- Job: stands still in a bench vise's tunnel while the lead screw turns in it and draws the jaws shut.
- Datum: tunnel floor, and the centre of an 18 mm hole in it.
- Screw: Tr20 x 4, right hand, axis 29 mm above the floor. Over the whole travel, full thread is on offer only from 23 mm ahead of the hole to 16 mm behind it.
- Floor: besides the 18 mm hole, an 11 mm hole lies 35 mm behind it. An M10 bolt comes up through this and ends 17 mm above the floor.
- The moving slide passes round the nut: its channel is 38 mm wide, with a round roof of 19 mm radius about the screw's axis.
- Load: 12 kN forwards along the screw.
- Greased, among filings; 4,000 a year.

The pull acts 29 mm above the floor, so the nut must resist both sliding and tipping. Friction under one M10 bolt can't hold 12 kN. A 17.8 mm peg, 8 mm long, does: 12,000 / 249 = 48 MPa in shear. The bolt only keeps the tail down, with about 12 kN x 33 / 51 = 8 kN.

Ductile iron takes these loads in a small section. The nut is sand cast on its side; foot and peg are milled, then it is drilled, tapped, bored and threaded.

The barrel is 32 mm across, 3 mm clear of the channel, and 34 mm long, centred over the peg. Less the lead-ins, 28 mm of thread remains: seven turns at 12,000 / 792 = 15 MPa. The foot is 26 mm wide and runs back under the screw. There it is 16 mm high, 3 mm below the thread, and gives the bolt 16 mm to hold in.

CAD program (CadQuery, mm):

```python
"""Nut."""

from math import radians, tan
import cadquery as cq

DRAFT, STOCK, BLEND = 1.2, 2.5, 3  # on all castings: degrees, what is left for machining, inside radii
NOSE_X = -150
FLOOR_Z = 40
SLIDE_H = 58
AXIS_Z = FLOOR_Z + SLIDE_H / 2
THRUST_T = 3
SHOULDER_X = NOSE_X - THRUST_T
PITCH = 4
NUT_BORE = 16
NUT_ROOT_D = 20.5
GROOVE_TIP, FLANK = 1.4, 15  # pitch diameters 17.74 and 18.26: 7e in 7H to ISO 2903
THREAD_FROM = 95
NUT_X, NUT_L, NUT_D, NUT_MOUTH = -52, 34, 32, 22
NUT_FOOT_L, NUT_FOOT_W, NUT_FOOT_H = 66, 26, 16
PEG_AT, PEG_HOLE, PEG_L = NUT_L / 2, 18, 8  # a peg under the nut takes the screw's pull into the tunnel's floor
PEG_D = PEG_HOLE - 0.2
NUT_BOLT = 10
HANDLE_TURN = -6


def slab(outline, width, corner=4, edge=2.5):
    """A cast block: its outline (x, z) lies on the parting plane, and it is drafted to both sides."""
    side = cq.Sketch().polygon([*outline, outline[0]]).vertices().fillet(corner)
    return (
        cq.Workplane("XZ")
        .placeSketch(side)
        .extrude(width / 2, taper=DRAFT)
        .faces("<Y")
        .edges()
        .fillet(edge)
        .mirror("XZ", union=True)
    )


def thread_groove(root, crest, start, turns):
    """The turns of a trapezoidal groove about x, from its root radius to just past the crest; it starts on +y."""
    wide = GROOVE_TIP / 2 + abs(crest - root) * tan(radians(FLANK))
    turn = (
        cq.Workplane("XZ")
        .polyline([(root, -GROOVE_TIP / 2), (crest, -wide), (crest, wide), (root, GROOVE_TIP / 2)])
        .close()
        .sweep(cq.Wire.makeHelix(PITCH, PITCH, root), isFrenet=True)
        .val()
    )
    return [turn.moved(ALONG_X * cq.Location((0, 0, start + k * PITCH))) for k in range(turns)]


SCREW_THREAD_AT = THREAD_FROM - PITCH
NUT_THREAD_AT = (SCREW_THREAD_AT + PITCH * (0.5 - HANDLE_TURN / 360) + SHOULDER_X - NUT_X) % PITCH - 2 * PITCH


def nut_casting():
    """The barrel's axis is x, from x = 0; the foot hangs below it, with a lump for the peg."""
    under = FLOOR_Z - AXIS_Z
    low, lump = under - STOCK, PEG_AT + NUT_FOOT_W / 2
    half = (
        cq.Sketch()
        .polygon([(0, 0), (0.5, -NUT_D / 2), (NUT_L - 0.5, -NUT_D / 2), (NUT_L, 0), (0, 0)])
        .vertices("<Y")
        .fillet(1.5)
    )
    barrel = cq.Workplane("XZ").placeSketch(half).revolve(360, (0, 0, 0), (1, 0, 0))
    foot = slab([(1, low - PEG_L), (lump, low - PEG_L), (lump, low), (NUT_FOOT_L, low), (NUT_FOOT_L, under + NUT_FOOT_H),
                 (NUT_L - 1, under + NUT_FOOT_H), (NUT_L - 1, 0), (1, 0)], NUT_FOOT_W, BLEND, 1.5)
    return barrel.union(foot)


ALONG_X = cq.Location(cq.Plane(origin=(0, 0, 0), xDir=(0, 1, 0), normal=(1, 0, 0)))

under = FLOOR_Z - AXIS_Z
nut = (
    nut_casting()
    .cut(cq.Workplane(origin=(0, 0, under - 50)).box(200, 100, 50, centered=(True, True, False)))
    .union(cq.Workplane(origin=(PEG_AT, 0, under - PEG_L)).circle(PEG_D / 2).extrude(PEG_L))
    .cut(cq.Workplane(origin=(-NUT_X, 0, 0)).circle(NUT_BOLT / 2).extrude(50, both=True))
    .cut(cq.Workplane("YZ").circle(NUT_BORE / 2).extrude(1.5 * NUT_L, both=True))
)
for x, way in ((0, 1), (NUT_L, -1)):  # a lead-in at each end
    nut = nut.cut(cq.Solid.makeCone(NUT_MOUTH / 2, 0, NUT_MOUTH / 2, cq.Vector(x, 0, 0), cq.Vector(way, 0, 0)))
for turn in thread_groove(NUT_ROOT_D / 2, NUT_BORE / 2 - 0.2, NUT_THREAD_AT, NUT_L // PITCH + 4):
    nut = nut.cut(turn)

result = nut
```
